This part bolts a skateboard's steering truck to the deck. Datum: the deck face, in the middle of four holes at 41.3 mm (X) by 54 mm (Y) for 4.83 mm screws, with Y toward the board's end and Z toward the road.

- Kingpin: its axis passes through Y -15, Z 44 and leans 12°, the road end toward +Y. From that point back along the axis, a washer with a 19 mm flat seats at 16.8 mm and the pin's head at 35.4 mm. The head is 14 mm across and 5 high. The shank's splines are 9.9 mm over their crests, run 15 mm from the head and must grip.
- Pivot: a plastic cup, 16.2 mm outside with a round end, has its ball centre at Y 13.9, Z 9.5. Its axis leans 8.7°, the road end toward -Y. A 19 mm collar rests 4 mm above the centre. The 12 mm stub in it rocks 12.4°.

Landings put 3.2 kN into the cup and 0.8 kN on the washer seat; slab edges put 1.3 kN lengthwise on the pin at Z 44. Outdoors; 40,000 a year. The mounting nuts, 9.5 mm across flats, need socket room.

Two tilted seats on a flat plate at 40,000 a year suit a gravity die casting. I use aluminium A356, which can take T6 afterwards, and machine only the deck face, socket and holes.

The side load on the kingpin governs. Its bore runs the full 18.6 mm between head and washer seat, and the splines grip 15 mm of it, so the peak pressure is about 111 MPa, against some 185 for T6. The bore is 9.6 mm, and the splines cut into it. A boss narrows from a 28 x 32 mm foot to 23 mm under the washer, and a recess below takes the head clear of the deck.

The socket is 15.88 mm, a press fit for the cup. Its floor is only 1.6 mm thick at the lowest point and relies on the deck behind it. The housing's top is dished from 20 to 32 mm, which leaves room for the collar and the rocking stub.

The flange is 76 x 53 x 5.5 mm with 3° of draft. A saddle ties boss to housing, and a pocket under the housing thins its heavy end.

CAD program (FreeCAD, mm):

```python
"""Baseplate."""

import FreeCAD as App
import Part
from FreeCAD import Vector
from math import atan2, degrees, radians, sqrt, tan

HOLES_X, HOLES_Y, HOLE_D = 41.3, 54, 5.1  # standard new-school truck pattern
RING_Y, AXLE_Y = -15, 7
RING_Z, AXLE_Z, BALL_Z = 44, 55, 9.5
KINGPIN_TILT, PIVOT_ANGLE = 12, 50
PLATE_W, PLATE_OUT, PLATE_IN, PLATE_R = 53, 40.5, 35.5, 6
PLATE_OUT_BOW, PLATE_IN_BOW, MARGIN = 1, 4, 0.8
PLATE_T, DRAFT, BLEND_R, EDGE_R = 5.5, 3, 1.5, 0.8
BOSS_FOOT, BOSS_TOP_D = (28, 32), 23  # round the kingpin
HOUSING_FOOT, HOUSING_TOP, HOUSING_CREST = (25, 38, 4), (22, 28, 4), 17.5  # round the pivot: width, length, corner
MOUTH_D, CREST_D, MOUTH_RISE = 20, 32, 3  # the housing's top is dished round the socket
SADDLE_W, SADDLE_H = 21, 10.5
POCKET_Y, POCKET_MOUTH, POCKET_ROOF, POCKET_DEPTH = 30.5, (16, 10, 3), (13, 4, 1.5), 10
SOCKET_D, SOCKET_DEPTH = 15.88, 4  # 5/8 in; depth to the ball's centre
RECESS, RECESS_Y, RECESS_D, KINGPIN_HOLE_D = (17.5, 20), -22, 16, 9.6  # mouth and roof of the kingpin head's recess
WEB_T = 4
KINGPIN_L = 57.2
KINGPIN_TIP = 21.8
BARREL_H = 13.25
CUP_T = 1.52
SEAT_Z = -(WEB_T / 2 + BARREL_H + CUP_T)
HEAD_Z = KINGPIN_TIP - KINGPIN_L
HOLES = [(x * HOLES_X / 2, y * HOLES_Y / 2) for y in (-1, 1) for x in (-1, 1)]
BALL_Y = RING_Y + (RING_Z - BALL_Z) / tan(radians(PIVOT_ANGLE))
STUB_TILT = degrees(atan2(BALL_Y - AXLE_Y, AXLE_Z - BALL_Z))
KINGPIN = App.Placement(Vector(0, RING_Y, RING_Z), App.Rotation(Vector(1, 0, 0), -KINGPIN_TILT))
SOCKET = App.Placement(Vector(0, BALL_Y, BALL_Z), App.Rotation(Vector(1, 0, 0), STUB_TILT))


def placed(shape, frame, x=0, y=0, z=0):
    shape.Placement = frame * App.Placement(Vector(x, y, z), App.Rotation())
    return shape


def join_arcs(arcs):
    """A closed wire of the arcs, with straight lines across the gaps."""
    edges = []
    for arc, following in zip(arcs, arcs[1:] + arcs[:1]):
        start, end = arc.Vertexes[-1].Point, following.Vertexes[0].Point
        if start.distanceToPoint(end) > 1e-6:
            edges.append(Part.makeLine(start, end))
        edges.append(following)
    return Part.Wire(edges)


def rounded_rect(width, length, corner):
    x, y = width / 2 - corner, length / 2 - corner
    return join_arcs([
        Part.makeCircle(corner, Vector(cx, cy, 0), Vector(0, 0, 1), start, start + 90)
        for cx, cy, start in ((-x, -y, 180), (x, -y, 270), (x, y, 0), (-x, y, 90))
    ])


def ellipse(width, length, centre):
    """An ellipse longer in Y than in X, starting at its +Y end."""
    curve = Part.Ellipse(
        centre + Vector(0, length / 2, 0), centre + Vector(-width / 2, 0, 0), centre
    )
    return Part.Wire(curve.toShape())


def flange_outline(inset):
    x = PLATE_W / 2 - PLATE_R
    arcs = []
    for reach, bow, side, turn in (
        (PLATE_OUT, PLATE_OUT_BOW, 1, 0),
        (PLATE_IN, PLATE_IN_BOW, -1, 180),
    ):
        bow_r = ((PLATE_W / 2) ** 2 + bow ** 2) / (2 * bow)
        bow_y = reach - bow_r
        rise = sqrt((bow_r - PLATE_R) ** 2 - x ** 2)
        angle = degrees(atan2(rise, x))
        for r, cx, cy, start, end in (
            (PLATE_R, x, bow_y + rise, 0, angle),
            (bow_r, 0, bow_y, angle, 180 - angle),
            (PLATE_R, -x, bow_y + rise, 180 - angle, 180),
        ):
            centre = Vector(side * cx, side * cy, 0)
            arcs.append(
                Part.makeCircle(r - inset, centre, Vector(0, 0, 1), start + turn, end + turn)
            )
    return join_arcs(arcs)


def make_pivot_housing():
    foot = rounded_rect(*HOUSING_FOOT).translated(
        Vector(0, PLATE_OUT - MARGIN - HOUSING_FOOT[1] / 2, PLATE_T)
    )
    top = placed(
        rounded_rect(*HOUSING_TOP),
        SOCKET,
        y=HOUSING_CREST - HOUSING_TOP[1] / 2,
        z=SOCKET_DEPTH + MOUTH_RISE,
    )
    dish = placed(Part.makeCone(MOUTH_D / 2, CREST_D / 2, MOUTH_RISE), SOCKET, z=SOCKET_DEPTH)
    housing = Part.makeLoft([foot, top], True)
    crest = max(housing.Faces, key=lambda face: face.CenterOfMass.z)
    return housing.makeFillet(EDGE_R, crest.Edges).cut(dish)


def make_saddle():
    half = SADDLE_W / 2
    top_half = half - (SADDLE_H - PLATE_T) / tan(radians(90 - 4 * DRAFT))
    profile = Part.makePolygon([
        Vector(-half, -BALL_Y, PLATE_T),
        Vector(half, -BALL_Y, PLATE_T),
        Vector(top_half, -BALL_Y, SADDLE_H),
        Vector(-top_half, -BALL_Y, SADDLE_H),
        Vector(-half, -BALL_Y, PLATE_T),
    ])
    saddle = Part.Face(profile).extrude(Vector(0, 2 * BALL_Y, 0))
    shoulders = [
        edge for edge in saddle.Edges
        if edge.CenterOfMass.z > SADDLE_H - 0.01 and abs(edge.CenterOfMass.y) < 0.01
    ]
    return saddle.makeFillet(2 * BLEND_R, shoulders)


def make_plate_body():
    """The baseplate as cast, before its pivot socket and holes."""
    plate = Part.makeBox(2 * PLATE_W, 2 * PLATE_W, PLATE_T, Vector(-PLATE_W, -PLATE_W, 0))
    boss_foot = ellipse(*BOSS_FOOT, Vector(0, BOSS_FOOT[1] / 2 + MARGIN - PLATE_IN, PLATE_T))
    boss_top = placed(Part.Wire(Part.makeCircle(BOSS_TOP_D / 2)), KINGPIN, z=SEAT_Z)
    boss = Part.makeLoft([boss_foot, boss_top], True)
    plate = plate.fuse(boss).fuse(make_pivot_housing()).fuse(make_saddle())
    plate_top = next(
        face for face in plate.Faces if abs(face.CenterOfMass.z - PLATE_T) < 0.001
    )
    outer = plate_top.OuterWire
    foot_edges = [
        edge for wire in plate_top.Wires if not wire.isSame(outer) for edge in wire.Edges
    ]
    plate = plate.makeFillet(BLEND_R, foot_edges)

    flange_top = flange_outline(RING_Z * tan(radians(DRAFT))).translated(Vector(0, 0, RING_Z))
    flange = Part.makeLoft([flange_outline(0), flange_top], True, True)
    plate = plate.common(flange)
    sides = [face for face in plate.Faces if face.BoundBox.ZMin < 0.1]
    rim = [
        edge for face in sides for edge in face.Edges if edge.CenterOfMass.z > PLATE_T - 0.1
    ]
    plate = plate.makeFillet(EDGE_R, rim)

    pocket = Part.makeLoft(
        [
            rounded_rect(*POCKET_MOUTH).translated(Vector(0, POCKET_Y, 0)),
            rounded_rect(*POCKET_ROOF).translated(Vector(0, POCKET_Y, POCKET_DEPTH)),
        ],
        True,
    )
    plate = plate.cut(pocket)
    roof_edges = [
        edge for edge in plate.Edges if abs(edge.CenterOfMass.z - POCKET_DEPTH) < 0.001
    ]
    plate = plate.makeFillet(EDGE_R, roof_edges)

    recess_mouth = ellipse(*RECESS, Vector(0, RECESS_Y, 0))
    recess_roof = placed(Part.Wire(Part.makeCircle(RECESS_D / 2)), KINGPIN, z=HEAD_Z)
    plate = plate.cut(Part.makeLoft([recess_mouth, recess_roof], True))
    head = KINGPIN.multVec(Vector(0, 0, HEAD_Z))
    roof = min(plate.Faces, key=lambda face: face.CenterOfMass.distanceToPoint(head))
    return plate.makeFillet(BLEND_R, roof.Edges)


def make_bullet(diameter, length):
    """A round-ended pin, its ball's centre at the origin."""
    r = diameter / 2
    ball = Part.makeSphere(r, Vector(0, 0, 0), Vector(0, 0, 1), -90, 0, 360)
    return Part.makeCylinder(r, length).fuse(ball)


socket = placed(make_bullet(SOCKET_D, 2 * SOCKET_DEPTH), SOCKET)
kingpin_hole = placed(Part.makeCylinder(KINGPIN_HOLE_D / 2, KINGPIN_L), KINGPIN, z=-KINGPIN_L)
mounting_holes = [Part.makeCylinder(HOLE_D / 2, RING_Z, Vector(x, y, 0)) for x, y in HOLES]

result = make_plate_body().cut(socket).cut(kingpin_hole).cut(mounting_holes).removeSplitter()
Part.show(result)
```
